The base of a robot arm carries the turning upper part, and houses circuit boards and the cables that rise through its middle. Measured from the turning axis (x forward) and the sole, it meets a steel plate with M16 threads at (−99, ±216) and (238, 0) and 24 mm locating sleeves, 6 mm proud, at the rear two; a reducer's 180 mm output disc, face at height 160, with nine M12 threads on a 142 mm circle; a 60 mm cable tube, whose 70 × 4 mm collar lies under that disc; a rear cover at x = −244 with M6 screws, on sealing washers, at y = ±151, heights 40 and 144; and a rubber cap, hollow 54 × 30 × 26 mm, at radius 216 and 158°, where a pin circling at radius 205 is stopped with 12 kN. A 238 mm floor plate closes the sole with six M5 screws on a 220 mm circle, and the reducer's oil drains at (0, −50) into a hose with an M10×1 thread. On the cover's face, inside its seal, sit a board plate (M4 at y = 35 and 105, heights 23 and 159), a cable clamp (M5 at y = −21 and 3, height 22) and an earth terminal (M6 at y = −40, height 22). A gauge for setting the turning angle stands in an 8 mm hole at radius 230 and 204°. The joint brings 2.9 kNm of tilt and 2.45 kNm of torque, in coolant spray, and 1,500 bases are needed a year.

A hollow body with a heavy crown and wide feet is a casting. Ductile iron, sand-cast on its sole round one core, gives the room for cables and boards without welding.

The drum's wall is about 10 mm thick. The crown under the reducer is 24 mm, because nine M12 screws pull on it from below; their heads are reached through the open sole. Ribs and buttresses brace the shoulder of the drum.

Three feet, 34 mm high, stand out beside the drum for the bolts. Front and rear bolts lie 337 mm apart, so 2.9 kNm pulls at most about 9 kN on one M16.

The stop lug is cast on, so no screw takes the blow. Its long flanks face the pin: 12 kN × 26 mm on a 54 × 30 mm foot gives under 40 MPa.

The back is open, 276 × 118 mm, for boards and plugs. A groove round it takes an O-ring against coolant. Milling is from below, above and behind only.

The part in CadQuery (millimetres):

```python
"""Base."""

import math
import cadquery as cq


def polar(r, angle, centre=(0, 0)):
    return centre[0] + r * math.cos(math.radians(angle)), centre[1] + r * math.sin(math.radians(angle))


def ring(r, count):
    return tuple(polar(r, k * 360 / count) for k in range(count))


def grid(du, dv, centre=(0, 0)):
    return tuple((centre[0] + a * du, centre[1] + b * dv) for a, b in ((-1, -1), (1, -1), (1, 1), (-1, 1)))


def corners(points):
    """The corner circles (u, v, r) of a polygon (u, v, radius), anticlockwise; hollow corners have r < 0."""
    points = [(*p, 0)[:3] for p in points]
    if sum(a[0] * b[1] - a[1] * b[0] for a, b in zip(points, points[1:] + points[:1])) < 0:
        points.reverse()
    circles = []
    for before, (u, v, r), after in zip(points[-1:] + points, points, points[1:] + points[:1]):
        a, b = (cq.Vector(p[0] - u, p[1] - v).normalized() for p in (before, after))
        bend = b.cross(a).z
        centre = cq.Vector(u, v) + (a + b) * (r / abs(bend) if r else 0)
        circles.append((centre.x, centre.y, math.copysign(r, bend)))
    return circles


def grown(circles, by):
    return [(u, v, r + by) for u, v, r in circles]


PITCH = {3: 0.5, 4: 0.7, 5: 0.8, 6: 1, 8: 1.25, 10: 1.5, 12: 1.75, 16: 2}
CLEARANCE = {3: 3.4, 4: 4.5, 5: 5.5, 6: 6.6, 8: 9, 10: 11, 12: 13.5, 16: 18.5}
LEAD_IN = 0.5
STOCK = 3
DRAFT = 2
DRILL_POINT = 140
GLAND_DEPTH = 1.5
GLAND_WIDTH = 2.65
PLUG, PLUG_PITCH = 10, 1  # M10x1, the thread of the oil drain
CENTRE = (0, 0)
REDUCER_1_CARRIER, REDUCER_1_CARRIER_SPOTS = 180, ring(71, 9)
CARRIER_1 = 160
PILOT = 4
BASE_BACK, BASE_TOP, BASE_CEILING, FOOT_H = -244, 180, 138, 34
BASE_DRUM = [(0, -STOCK), (218, -STOCK), (212, 126, 20), (140, 147, 30), (112, 148, 5), (110, 167), (0, 167)]
BASE_ROOM = [(0, -STOCK), (100, -STOCK), (100, 14), (207, 14, 10), (202, 118, 14), (135, 136, 30), (26, 136), (26, 167), (0, 167)]
BASE_BOX = [(-168, -STOCK), (168, -STOCK), (163, 168, 6), (151, BASE_TOP, 6), (-151, BASE_TOP, 6), (-163, 168, 6)]
BASE_BOX_SIDE = [(-249.7, -10), (-90, -10), (-100, 112), (-178, 190), (-246, 190)]
BASE_TROUGH = [(0, 140), (174, 140, 8), (186, 195), (0, 195)]
BOX_ROOM, BOX_ROOM_HALF = [(-222, 30, 8), (-98, 30, 3), (-108, 106, 8), (-162, 160, 8), (-222, 160, 8)], 151
TROUGH_WALL = [(0, 129), (183, 129, 16), (197, 195), (0, 195)]
BASE_MOUTH = ((-138, 138), (32, 150))
REAR_FEET = [(-180, -150, 12), (-148, -232, 30), (-112, -256, 30), (-62, -256, 30), (20, -160, 12)]
FRONT_FOOT = [(150, -100, 12), (262, -38, 25), (262, 38, 25), (150, 100, 12)]
RIB_ANGLES, BUTTRESS_ANGLES, RIB_R, RIB_TOP = (15, 37.5, 60, 82.5), (103, 127.5), 196, 154
BUTTRESS_WEB = [(-134, 147, 15), (-114, 132, 10)]  # fills the gap beside the box, where sand would break off
STOP_WELL = (16, 4)
STOP_PIN_TURN = -22
BUFFER_AT = polar(216, 180 + STOP_PIN_TURN)  # it lies across the stop pin's path, turned with the pin so that its flanks meet it squarely
BUFFER, BUFFER_H = [(*spot, 5) for spot in grid(27, 15)], 26
MARK_BOSS, MARK_TOP = (-180, -86), BASE_TOP + 6
TAIL_R, GAUGE_ANGLE, GAUGE_TOP = 230, 24, BASE_TOP + 5  # with axis 1 at this angle, a gauge joins the turret's pin to its seat in the base
GAUGE_AT = polar(TAIL_R, 180 + GAUGE_ANGLE)
DRAIN_SPOTS = ((0, -50),)
DRAIN_WELL = 18
RELIEF_Y = -9
RELIEF_SPOTS = ((RELIEF_Y - 12, 22), (RELIEF_Y + 12, 22))
INNER_EARTH_AT = (-40, 22)
COVER_OUTLINE = [(-163, 5, 18), (163, 5, 18), (162, 165, 18), (148, 179, 18), (-148, 179, 18), (-162, 165, 18)]
COVER_SPOTS = grid(151, 52, (0, 92))
BOARD_PLATE_SPOTS = grid(35, 68, (70, 91))
FLOOR_SPOTS, FLOOR_D, FLOOR_LEVEL = ring(110, 6), 238, 6
FOOT_SPOTS = ((-99, -216), (-99, 216), (238, 0))
SLEEVE_D, SLEEVE_H, SLEEVE_SPOTS = 24, 6, FOOT_SPOTS[:2]
TUBE_D, TUBE_COLLAR = 60, 70


def point(axis, level, u=0, v=0):
    return {"X": (level, u, v), "Y": (u, level, v), "Z": (u, v, level)}[axis[-1]]


def sign(axis):
    return -1 if axis[0] == "-" else 1


def seat(axis, level=0, spot=CENTRE, turn=0):
    """The place on a face whose z looks along the axis."""
    plane = cq.Plane(point(axis, level, *spot), point(axis, 0, 1, 0), point(axis, sign(axis)))
    return cq.Location(plane) * cq.Location((0, 0, 0), (0, 0, 1), turn)


def oblong(u, v, r=0):
    return corners([(u[0], v[0], r), (u[1], v[0], r), (u[1], v[1], r), (u[0], v[1], r)])


def wraps(circles, inset=0):
    """Where a taut band round the circles meets, passes and leaves each: (radius, three points)."""
    circles = grown(circles, -inset)
    normals = [math.degrees(math.atan2(b[1] - a[1], b[0] - a[0]) - math.acos((a[2] - b[2]) / math.dist(a[:2], b[:2]))) for a, b in zip(circles, circles[1:] + circles[:1])]
    arcs = []
    for (u, v, r), start, end in zip(circles, normals[-1:] + normals, normals):
        sweep = (end - start) % 360 if r > 0 else -((start - end) % 360)
        arcs.append((r, [polar(r, start + sweep * k / 2, (u, v)) for k in range(3)]))
    return arcs


def outline(circles, axis, level, inset=0):
    """The closed wire of that band."""
    sketch = cq.Workplane({"X": "YZ", "Y": "XZ", "Z": "XY"}[axis[-1]], origin=point(axis, level))
    if len(circles) == 1:
        u, v, r = circles[0]
        return sketch.transformed(rotate=(0, 0, 37), offset=(u, v, 0)).circle(r - inset)
    arcs = wraps(circles, inset)
    sketch = sketch.moveTo(*arcs[0][1][0])
    for k, (r, (start, middle, end)) in enumerate(arcs):
        if k:
            sketch = sketch.lineTo(*start)
        if r:
            sketch = sketch.threePointArc(middle, end)
    return sketch.close()


def prism(circles, axis, start, end, inset=0):
    wire = outline(circles, axis, start, inset).val()
    return cq.Workplane(obj=cq.Solid.extrudeLinear(wire, [], cq.Vector(*point(axis, end - start))))


def tapered(lower, upper, edge):
    """A ruled body between two outlines, with its top edges rounded."""
    body = cq.Workplane(obj=cq.Solid.makeLoft([lower.val(), upper.val()], True))
    return body.faces(">Z").edges().fillet(edge)


def pillow(circles, bottom, top, edge, draft=DRAFT, inset=0):
    """A cast body: the outline at its widest level, drafted toward its top, whose edges are rounded."""
    narrowing = (top - bottom) * math.tan(math.radians(draft))
    return tapered(outline(circles, "Z", bottom, inset), outline(circles, "Z", top, inset + narrowing), edge)


def spun(profile, axis="Z", spots=(CENTRE,), level=0):
    """A profile (radius, level, corner radius) revolved about the axis through each spot."""
    body = outline(corners(profile), "Y", 0).revolve(360, (0, 0, 0), (0, 1, 0))
    return cq.Workplane().newObject([body.val().moved(seat(axis, level, spot, 37)) for spot in spots])


def drilled(axis, level, spots, d, depth, spot_face=None, pilot=None):
    """Holes with a flat end, or with the pointed end of a pilot drill (diameter, full depth) that goes first."""
    wide, up = spot_face or (d, 0.5)
    profile = [(0, up), (wide / 2, up)] + ([(wide / 2, 0), (d / 2, 0)] if spot_face else [])
    profile.append((d / 2, -depth))
    if pilot:
        drill, full = pilot
        tip = drill / 2 / math.tan(math.radians(DRILL_POINT / 2))
        profile += [(drill / 2, -depth), (drill / 2, -full), (0, -full - tip)]
    else:
        profile.append((0, -depth))
    return spun(profile, axis, spots, level)


def tapped(axis, level, spots, m, depth, through=False, spot_face=None, pitch=None):
    pitch = pitch or PITCH[m]
    pilot = None if through else (round(m - pitch + 0.01, 1), depth + 2.5 * pitch)
    return drilled(axis, level, spots, m, depth, spot_face, pilot)


def cleared(axis, level, spots, m, depth, spot_face=None):
    return drilled(axis, level, spots, CLEARANCE[m], depth, spot_face)


def reamed(axis, level, spots, d, depth):
    return drilled(axis, level, spots, d, depth, pilot=(round(d - 0.2, 1), depth + 1))


def spot_faced(axis, level, spots, d, depth):
    return spun([(0, depth), (d / 2, depth), (d / 2, 0), (0, 0)], axis, spots, level)


def bored(axis, level, spots, *steps):
    """A stepped bore with a lead-in at its mouth and at each seat; steps: (diameter, level of its floor)."""
    profile, top = [(0, STOCK), (steps[0][0] / 2 + LEAD_IN, STOCK)], 0
    for step, (d, floor_level) in enumerate(steps):
        floor = -abs(floor_level - level)
        has_lead_in = step == 0 or top - floor >= 7
        profile += [(d / 2 + LEAD_IN, top), (d / 2, top - LEAD_IN)] if has_lead_in else [(d / 2, top)]
        profile.append((d / 2, floor))
        top = floor
    return spun(profile + [(0, top)], axis, spots, level)


def flat(axis, level, u, v):
    return prism(oblong(u, v), axis, level, level + sign(axis) * 4 * STOCK)


def groove(axis, level, line):
    """A seal's groove; line: the corner circles of its inner wall."""
    ends = level + sign(axis), level - sign(axis) * GLAND_DEPTH
    return prism(line, axis, *ends, -GLAND_WIDTH).cut(prism(line, axis, *ends))


def fanned(body, angles):
    """The body turned about z by each angle, to both sides."""
    return cq.Workplane().newObject([body.rotate((0, 0, 0), (0, 0, 1), s * a).val() for a in angles for s in (-1, 1)])


def stop_lug(lug, height, root=0):
    return pillow(corners(lug), -root, height, edge=2, draft=5, inset=-root * math.tan(math.radians(5)))


BASE_CUTS = {
    "sole": flat("-Z", 0, (-260, 270), (-270, 270)),
    "floor plate recess": bored("-Z", 0, (CENTRE,), (FLOOR_D + 2, FLOOR_LEVEL)),
    "floor plate screws": tapped("-Z", FLOOR_LEVEL, FLOOR_SPOTS, 5, 8.5, True),
    "carrier screws": cleared("-Z", BASE_CEILING, REDUCER_1_CARRIER_SPOTS, 12, 30, (22, 5)),
    "axis 1 drain": tapped("-Z", BASE_CEILING, DRAIN_SPOTS, PLUG, CARRIER_1 - BASE_CEILING + 8, True, (17, 5), PLUG_PITCH),
    "guide sleeve seats": bored("-Z", 0, SLEEVE_SPOTS, (SLEEVE_D, SLEEVE_H + 1)),
    "top": flat("+Z", CARRIER_1 + PILOT, (-112, 112), (-112, 112)),
    "carrier pilot and tube seat": bored("+Z", CARRIER_1 + PILOT, (CENTRE,), (REDUCER_1_CARRIER, CARRIER_1), (TUBE_COLLAR + 1, CARRIER_1 - 4), (TUBE_D, 133)),
    "drain seal": spot_faced("+Z", CARRIER_1 - GLAND_DEPTH, DRAIN_SPOTS, DRAIN_WELL, 2),
    "foundation bolts": cleared("-Z", 0, FOOT_SPOTS, 16, FOOT_H + 1),
    "extra stops": tapped("+Z", RIB_TOP, tuple(polar(RIB_R, s * a) for a in RIB_ANGLES + BUTTRESS_ANGLES for s in (-1, 1)), 8, 12),
    "earth and bracket screws": tapped("+Z", BASE_TOP, ((-228, -130), (-180, -130), (-228, 136), (-180, 136)), 6, 13),
    "buffer screw": tapped("+Z", BASE_TOP + BUFFER_H - STOP_WELL[1], (BUFFER_AT,), 6, 12, False, STOP_WELL),
    "mark screw": tapped("+Z", MARK_TOP - 3, (MARK_BOSS,), 6, 14, False, (16, 4)),
    "gauge seat": reamed("+Z", GAUGE_TOP, (GAUGE_AT,), 8, 4),
    "gauge seat's plug": tapped("+Z", GAUGE_TOP, (GAUGE_AT,), 6, 14),
    "cover face": flat("-X", BASE_BACK, (-170, 170), (-5, 185)),
    "cover seal": groove("-X", BASE_BACK, grown(corners(COVER_OUTLINE), -4.6)),
    "cover and earth screws": tapped("-X", BASE_BACK, (*COVER_SPOTS, INNER_EARTH_AT), 6, 13),
    "strain relief screws": tapped("-X", BASE_BACK, RELIEF_SPOTS, 5, 12),
    "board plate screws": tapped("-X", BASE_BACK, BOARD_PLATE_SPOTS, 4, 10),
    "foundation bolt seats": spot_faced("+Z", FOOT_H - 1.5, FOOT_SPOTS, 30, 6),
}


def base_skin():
    box = (
        prism(corners(BASE_BOX), "X", -260, -80)
        .intersect(prism(corners(BASE_BOX_SIDE), "Y", -200, 200))
        .cut(spun(BASE_TROUGH))
    )
    buttress = tapered(
        outline([(120, 0, 15), (222, 0, 13)], "Z", 20),
        outline([(125, 0, 10), (RIB_R + 2, 0, 11)], "Z", RIB_TOP),
        3,
    )
    drum = spun(BASE_DRUM)
    ribs = fanned(pillow([(125, 0, 13), (RIB_R, 0, 14)], 108, RIB_TOP, edge=3, draft=4), RIB_ANGLES)

    def at_rib_foot(edge):
        """Whether the edge lies on the skins of both the drum and a rib."""
        middle = cq.Vertex.makeVertex(*edge.positionAt(0.5).toTuple())
        return all(min(shell.distance(middle) for shell in body.shells().vals()) < 0.01 for body in (drum, ribs))

    skin = drum.union(ribs).edges().filter(at_rib_foot).fillet(2.4)
    skin = (
        skin.union(pillow(corners(REAR_FEET + [(x, -y, r) for x, y, r in REAR_FEET[::-1]]), -STOCK, FOOT_H, edge=5))
        .union(pillow(corners(FRONT_FOOT), -STOCK, FOOT_H, edge=5))
        .union(box)
        .union(fanned(buttress, BUTTRESS_ANGLES))
    )
    for s in (-1, 1):
        skin = skin.union(pillow([(x, s * y, r) for x, y, r in BUTTRESS_WEB], 128, RIB_TOP - 5, edge=2, draft=6))
    return (
        skin.union(pillow([(*MARK_BOSS, 19)], 125, MARK_TOP, edge=3, draft=4))
        .union(pillow([(*GAUGE_AT, 12), (*MARK_BOSS, 13)], 135, GAUGE_TOP, edge=2))
        .union(stop_lug(BUFFER, BUFFER_H, 3).rotate((0, 0, 0), (0, 0, 1), STOP_PIN_TURN).translate((*BUFFER_AT, BASE_TOP)))
    )


def base_room():
    return (
        prism(corners(BOX_ROOM), "Y", -BOX_ROOM_HALF, BOX_ROOM_HALF)
        .faces("|Y")
        .edges()
        .fillet(2.5)
        .cut(spun(TROUGH_WALL))
        .union(spun(BASE_ROOM))
        .union(prism(oblong(*BASE_MOUTH, 14), "X", -255, -198))
    )


def make_base():
    base = base_skin().cut(base_room())
    for cutter in BASE_CUTS.values():
        base = base.cut(cutter)
    return base


result = make_base()
```
